Each track of a crawler is tightened by springs on threaded rods, which draw the front axle forward. Every spring needs an abutment at the front edge of its track plate.

Datum: the plate's wheel-side face and the axle's height.
- Plate: steel, 5 mm thick, with a straight front edge 60 mm high, centred on the axle's height.
- Rod: M6, square to that edge, 11.4 mm from the datum face towards the plate's outer side. It slides, and wanders by 0.2 mm each way.
- Spring: 20 mm outside diameter, round the rod, pressing rearwards.
- A 12 mm guide inside the spring strikes the same face when the track is pulled hard in reverse. The total load is then 1.5 kN.
- Nothing may stand behind the plate's edge, where the axle's block travels.
- Mud, stones. 24 a year.

The load pushes rearwards, so I set a plain plate on the front edge and let the edge take the thrust; the weld keeps it from tipping over the plate's outer corner. It is laser cut from 6 mm mild steel, which welds readily to the plate.

The plate is 22.8 mm wide, with the hole in the middle. That puts the rod at 11.4 mm when one side is flush with the datum face, and leaves 11.4 mm on either side for a spring of 10 mm radius. It is 30 mm high.

The rod passes 6.4 mm outside the track plate's outer face, so the lug bends there: 1,500 × 6.4 / (30 × 6² / 6) = 53 MPa. The hole is 7.4 mm, which leaves 0.7 mm round the rod, enough for its wander and some pull from welding.

CAD program (CadQuery, mm):

```python
"""Tension lug."""

import cadquery as cq

CLEAR = {3: 3.4, 4: 4.5, 5: 5.5, 6: 6.6, 8: 9, 10: 11}
PLATE_T = 5
BLOCK_W = 30
BLOCK_T = 12
LUG_T = 6
SLIDE_PLAY = 0.4
SLIDE_H = PLATE_T + SLIDE_PLAY
ROD_OUT = SLIDE_H + BLOCK_T / 2

result = (
    cq.Workplane("XY")
    .center(ROD_OUT, 0)
    .rect(2 * ROD_OUT, BLOCK_W)
    .circle(CLEAR[6] / 2 + SLIDE_PLAY)
    .extrude(LUG_T)
)
```
